Dirt must be kept out of a prosthetic hand where its thumb leaves the palm, and the palm needs a surface that grips. Measured from the wrist face on the hand's axis, the palm cover's thumb opening runs from 13.5 to 53 mm; the thumb swings 68° about an axis parallel to the hand's, 17 mm to the thumb side and 9 mm toward the palm, and bends 60° about a cross axis 36 mm ahead and 15.5 mm off the first. The skin ends on a thumb sleeve of 17.6 × 21.8 mm with a bead 1 mm high, 40 mm out from the cross axis, and at the joint between palm and back covers; two screws pass through the palm 66 mm ahead, 15 mm to the thumb's side and 16.5 mm to the other; four knuckle blocks 11.6 mm wide stand in the skin's front edge, their backs 13 mm behind the knuckles' axes, which lie 91, 90.5, 89 and 86 mm ahead, 26 and 8.7 mm to the thumb's side and 8.6 and 25.9 mm to the other, fanned out by 6, 2, 2 and 6°; 500 a year, flexed hundreds of times a day.

The skin has to follow two large movements without loading the thumb's motor, so it unfolds instead of stretching. It is compression moulded in silicone, in a split cavity with a punch for the palm and a loose core for the folds.

Four folds surround the root and two more run along the thumb, with walls of about 1.3 mm, measured square to the surface. Between crest and valley on the palm's side the surface moves 6.8 mm sideways in about 4 mm, so a core inset by 1.3 mm in the plane of each section would leave only about 0.5 mm on the steepest flanks, and they would tear there first. The core is therefore cut back further on the flanks. That leaves at least 1 mm on every flank, and makes the steepest folds about 2 mm thick at their crests. The folds are deepest toward the palm, where the open thumb needs most length. In the widest pose they are estimated to be almost flat, which has to be tested.

The cuff is moulded 0.5 mm a side smaller than the sleeve, and hooks behind its bead. Over the palm the skin is 1 mm thick, with five low ribs for grip. Its lip hooks over the palm cover's rim and carries a 1.5 mm bead that the back cover traps. Two 4.2 mm holes pass the screws.

The part in CadQuery (millimetres):

```python
"""Gaiter. The rubber skin of the palm with the folds round the thumb's root; its lip hooks over the palm cover's rim, and the bead on it is trapped by the back cover, whose screws pass two holes.
The origin lies on the hand's axis, 3 mm behind the wrist face; X runs to the fingers, Y toward the little finger, Z out of the back of the hand."""

import math
import cadquery as cq

X, Y, Z = cq.Vector(1, 0, 0), cq.Vector(0, 1, 0), cq.Vector(0, 0, 1)
FINGERS = {"index": (94, -26, 9, -6), "middle": (93.5, -8.7, 9, -2), "ring": (92, 8.6, 8, 2), "little": (89, 25.9, 5.5, 6)}  # x, y, z, fan
KNUCKLE_HALF = 5.8
KNUCKLE_BACK = -13
COVER_SCREWS = [(69, -15), (69, 16.5)]
GAITER_HOLE = 4.2
SWING_AXIS = (-17, -9)
SWING_POSE = -3
THUMB_ROOT = (39, -15.5)
THUMB_POSE = 15
SLEEVE_ENDS, SLEEVE_Z, SLEEVE_HALF, SLEEVE_N = (40, 51), (-23.6, -1.8), 8.8, 2.8
SLEEVE_BEAD = (2, 1)  # length and height of the square bead that the gaiter's cuff hooks over
PALM_ROWS = [(-3.2, -22.4, 22.4, -22.4, 22.4, 2), (-1.7, -22.5, 22.5, -22.5, 22.5, 2), (3, -24.5, 24, -24.2, 23.6, 2), (14, -28.5, 27.5, -24.4, 23.8, 2.25), (28, -33, 31.5, -23, 24.8, 2.7),
             (45, -35.5, 34.5, -18.5, 25.5, 3.2), (62, -36.5, 36, -14.5, 25.5, 3.5), (74, -36.5, 36, -13, 25.3, 3.6), (82.5, -36.5, 36, -12.8, 25, 3.6)]
PALM_EDGE, PALM_SKEW = 5, (40, 72, -0.095)  # the front edge's radius; the front slants back toward the little finger
COVER_WALL = 1.5
SKIN = 1
PALM_WALL = 1.3
PALM_START = 8
NOTCH_GAP, NOTCH_FLOOR = 0.3, -11.8
SEAM = (73, 0.8, 0.3)  # round the knuckle end of the covers: x, width, depth
PALM_RIBS = (46, 5, 5, (4, 27), 1.8, 0.6)  # first, pitch, count, y, width, height
FOLDS = [((15, -11), (52, -6), -14, 11), ((11, -22.5), (52.5, -15), -15, 16), ((15.5, -28.5), (49.5, -19.5), -16.7, 12.3), ((17, -35), (52.5, -23), -15.5, 15.5), ((21.5, -38.5), (51, -27), -17.8, 11),
         ((24, -45), (54.5, -27.7), -16.4, 14.2), ((31.5, -46.7), (55.5, -30.8), -18.5, 9.7), ((35, -53.3), (60, -30.3), -17.1, 13.2), ((44.5, -53), (61.5, -32.8), -19, 9.6)]
THUMB_FOLDS = [(22, 29, 2.5, 3.3, 2, 5), (28.5, 33, 0, 0, 0, 0), (34.5, 37, 2, 3.3, 1.7, 4.7)]
CUFF_LENGTH, CUFF_WALL, CUFF_STRETCH, FOLD_WALL, LIP_SQUEEZE = 5, 1.7, 0.5, 1.3, 0.25
LIP_BEAD, LIP_BEAD_X = 1.5, (10, 60)  # width and height of the bead that keys the lip behind the back cover's rim, and its ends

SWING = cq.Location((0, *SWING_AXIS), (1, 0, 0), SWING_POSE)
THUMB = SWING * cq.Location((THUMB_ROOT[0], 0, THUMB_ROOT[1]), (0, 1, 0), THUMB_POSE)


def point(frame, *p):
    return cq.Vector((frame * cq.Location(p)).toTuple()[0])


def slab(x0, x1, z0, z1):
    """A block from x0 to x1 and z0 to z1, wider than the hand."""
    return cq.Workplane("XY", origin=(x0, 0, z0)).box(x1 - x0, 100, z1 - z0, centered=(False, True, False))


def arch(half, high, power, lean=0.0):
    """Thirteen evenly spaced points over half a superellipse, whose sides lean in for draft, and its length."""
    fine = []
    for k in range(401):
        t = k * math.pi / 400
        rise = abs(math.sin(t)) ** (2 / power) if 0 < k < 400 else 0
        fine.append(complex((half - lean * rise) * math.copysign(abs(math.cos(t)) ** (2 / power), math.cos(t)), high * rise))
    run = [0]
    for a, b in zip(fine, fine[1:]):
        run.append(run[-1] + abs(b - a))
    points = [fine[0]]
    for k in range(1, 12):
        i = max(j for j, s in enumerate(run) if s <= run[-1] * k / 12)
        points.append(fine[i] + (fine[i + 1] - fine[i]) * (run[-1] * k / 12 - run[i]) / (run[i + 1] - run[i]))
    return [*points, fine[-1]], run[-1]


def section(origin, side, up, half, highs, power, draft=0.0):
    """A closed section about origin: half wide along side, and one arch for each of highs along up; one arch is closed by its chord."""
    edges = []
    for high in highs:
        lean = math.tan(math.radians(draft)) * abs(high)
        points, run = arch(half, high, power, lean)
        ends = [(side * -lean + up * (turn * high)).normalized() * (run / 12) for turn in (1, -1)]
        edges.append(cq.Edge.makeSpline([origin + side * p.real + up * p.imag for p in points], tangents=ends, parameters=list(range(13)), scale=False))
    if len(edges) == 1:
        return cq.Wire.assembleEdges([*edges, cq.Edge.makeLine(origin - side * half, origin + side * half)])
    return cq.Wire.assembleEdges([edge.trim(t, t + 6) for edge, starts in zip(edges, ((0, 6), (6, 0))) for t in starts])


def even(rows, count, steps=None):
    """Rows at even steps, on curves that pass through the given ones and never overshoot them."""
    steps = steps or [math.hypot(b[0] - a[0], max(abs(v - u) for u, v in zip(a[1:5], b[1:5]))) for a, b in zip(rows, rows[1:])]
    rates = [[(v - u) / h for u, v in zip(a, b)] for a, b, h in zip(rows, rows[1:], steps)]
    slopes = [rates[0], *([2 * p * q / (p + q) if p * q > 0 else 0 for p, q in zip(a, b)] for a, b in zip(rates, rates[1:])), rates[-1]]
    out = []
    for i in range(count):
        s, k = i * sum(steps) / (count - 1), 0
        while k < len(steps) - 1 and s > steps[k]:
            s, k = s - steps[k], k + 1
        t, h = s / steps[k], steps[k]
        out.append([(1 + 2 * t) * (1 - t) ** 2 * a + t * (1 - t) ** 2 * h * p + t * t * (3 - 2 * t) * b + t * t * (t - 1) * h * q for a, b, p, q in zip(rows[k], rows[k + 1], slopes[k], slopes[k + 1])])
    return out


def palm_body(side, wall=0.0):
    """The back (side 1) or the palm (side -1) of the hand, less a wall; a room runs past the wrist and the parting."""
    rows = []
    for k, r in enumerate(PALM_ROWS):
        a, b = PALM_ROWS[max(k - 1, 0)], PALM_ROWS[min(k + 1, len(PALM_ROWS) - 1)]
        rows.append([r[0], *(r[i] + wall * math.hypot(1, (b[i] - a[i]) / (b[0] - a[0])) * (1 if i % 2 else -1) for i in range(1, 5)), r[5]])
    past = 0.4 * wall
    rows[0][0] -= past
    front, edge = rows.pop(), PALM_EDGE - wall
    for turn in (0, 20, 40, 60, 80):
        inset = edge * (1 - math.cos(math.radians(turn)))
        ahead = edge * (math.sin(math.radians(turn)) / math.sin(math.radians(80)) - 1)
        rows.append([front[0] - wall + ahead, *(front[i] + inset * (1 if i % 2 else -1) for i in range(1, 5)), front[5]])
    wires = []
    for x, y0, y1, z0, z1, power in even(rows, 36):
        t = min(max((x - PALM_SKEW[0]) / (PALM_SKEW[1] - PALM_SKEW[0]), 0), 1)
        skew, middle = PALM_SKEW[2] * t * t * (3 - 2 * t), (y0 + y1) / 2
        high = (z1 if side > 0 else z0) + side * past
        wires.append(section(cq.Vector(x + skew * middle, middle, -side * past), Y + X * skew, Z - X * (side * 0.02 * t), (y1 - y0) / 2, [high], power, 1.5))
    return cq.Workplane(obj=cq.Solid.makeLoft(wires))


def boot_sections(count, wall=0.0):
    """Sections of the gaiter's folds from inside the palm to its cuff on the thumb, count to a row: middle, directions, half length, half width, fullness; a room ends in the sleeve's bead."""
    rows = [[*outer, *inner, y, half, 2.5, 0] for outer, inner, y, half in FOLDS]
    rows[0][1], rows[0][3] = rows[0][1] + wall / 2, rows[0][3] + wall / 2
    cuff = [(x, x, *[CUFF_WALL] * 4) for x in (SLEEVE_ENDS[0] - 0.5, SLEEVE_ENDS[0] + (SLEEVE_BEAD[0] - 0.5 if wall else CUFF_LENGTH))]
    for x0, x1, back, pad, outside, inside in THUMB_FOLDS + cuff:
        a, b = point(THUMB, x0, (inside - outside) / 2, SLEEVE_Z[0] - back), point(THUMB, x1, (inside - outside) / 2, SLEEVE_Z[1] + pad)
        rows.append([a.x, a.z, b.x, b.z, (a.y + b.y) / 2, SLEEVE_HALF + (inside + outside) / 2, SLEEVE_N, SWING_POSE])
    sections = []
    for x0, z0, x1, z1, y, half, power, roll in even(rows, count * (len(rows) - 1) + 1, [1] * (len(rows) - 1)):
        c, s = math.cos(math.radians(roll)), math.sin(math.radians(roll))
        up, side = cq.Vector(0, c, s), cq.Vector(x1 - x0, -s * (z1 - z0), c * (z1 - z0))
        sections.append((cq.Vector((x0 + x1) / 2, y, (z0 + z1) / 2), side.normalized(), up, side.Length / 2, half, power))
    return sections


def boot_sides(middle, side, up, long, half, _):
    """The middle of each side of a section, and the way out there: the thumb's back, its pad's side, the palm's side and the outside."""
    return [(middle + out * reach, out) for out, reach in ((side * -1, long), (side, long), (up, half), (up * -1, half))]


def boot_body(wall=0.0):
    """The folds of the gaiter, less a wall. The wall is kept square to the surface: in the plane of a section it would be too thin on the steep flanks."""
    skin = list(zip(*(boot_sides(*s) for s in boot_sections(20)))) if wall else [()] * 4
    wires = []
    for s in boot_sections(4, wall):
        middle, side, up, long, half, power = s
        ahead, insets = side.cross(up), []
        for (at, out), line in zip(boot_sides(*s), skin):
            gaps = [((p - at).dot(ahead), (p - at).dot(out)) for p, _ in line]
            insets.append(max([wall, *(math.sqrt(wall ** 2 - run ** 2) - rise for run, rise in gaps if abs(run) < wall)]))
        back, pad, inside, outside = insets
        wires.append(section(middle + side * ((back - pad) / 2), side, up, long - (back + pad) / 2, [half - inside, outside - half], power))
    return cq.Workplane(obj=cq.Solid.makeLoft(wires))


def sleeve_body(inset=0.0, ends=SLEEVE_ENDS):
    high = (SLEEVE_Z[1] - SLEEVE_Z[0]) / 2
    wires = [section(cq.Vector(x, 0, sum(SLEEVE_Z) / 2), Y, Z, SLEEVE_HALF - less, [high - less, less - high], SLEEVE_N) for x, less in zip(ends, (inset - 0.1, inset + 0.1))]
    return cq.Workplane(obj=cq.Solid.makeLoft(wires).moved(THUMB))


def sleeve_bead(inset=0.0):
    length, height = SLEEVE_BEAD
    return sleeve_body(inset - height, (SLEEVE_ENDS[0], SLEEVE_ENDS[0] + length))


def notches():
    """The gaps that the knuckle blocks stand in, on the palm, with draft."""
    half = KNUCKLE_HALF + NOTCH_GAP
    gaps = cq.Workplane("XY")
    for x, y, z, fan in FINGERS.values():
        far = z + NOTCH_FLOOR
        lean = (abs(far) + 2) * math.tan(math.radians(1.5))
        gap = (
            cq.Workplane("YZ", origin=(KNUCKLE_BACK - 4, 0, 0))
            .polyline([(-half, far), (half, far), (half + lean, 2), (-half - lean, 2)])
            .close()
            .extrude(15)
        )
        gaps = gaps.union(gap.rotate((0, 0, 0), (0, 0, 1), fan).translate((x, y, 0)))
    return gaps


def seam():
    """The groove behind the knuckles; it widens away from the parting, for draft."""
    x, width, depth = SEAM
    corners = [(x - width / 2 - 0.4, -30), (x + width / 2 + 0.4, -30), (x + width / 2, 1), (x - width / 2, 1)]
    outline = cq.Wire.makePolygon([cq.Vector(u - 45 * PALM_SKEW[2], -45, v) for u, v in corners], close=True)
    groove = cq.Solid.extrudeLinear(outline, [], (Y + X * PALM_SKEW[2]) * 90)
    return cq.Workplane(obj=groove).cut(palm_body(-1, depth))


palm = palm_body(-1)

first, pitch, count, span, width, height = PALM_RIBS
ribs = (
    cq.Workplane("XY", origin=(0, 0, -30))
    .pushPoints([(first + k * pitch, sum(span) / 2) for k in range(count)])
    .slot2D(span[1] - span[0] + width, width, 90)
    .extrude(25)
    .intersect(palm.translate((0, 0, -height)))
)
room = palm_body(-1, SKIN).cut(slab(PALM_START, 99, -SKIN - LIP_SQUEEZE, 5))
beads = (
    palm_body(1, COVER_WALL + 0.05)
    .cut(palm_body(1, COVER_WALL + LIP_BEAD))
    .intersect(slab(*LIP_BEAD_X, -0.6, LIP_BEAD))
)
screw_holes = (
    cq.Workplane("XY", origin=(0, 0, -18))
    .pushPoints(COVER_SCREWS)
    .circle(GAITER_HOLE / 2)
    .extrude(13)
)

result = (
    palm.union(boot_body())
    .union(ribs)
    .cut(room)
    .cut(palm_body(-1, SKIN + PALM_WALL))
    .union(beads)
    .cut(boot_body(FOLD_WALL))
    .cut(sleeve_bead(CUFF_STRETCH))
    .cut(sleeve_body(CUFF_STRETCH))
    .cut(notches())
    .cut(seam())
    .cut(screw_holes)
)
```
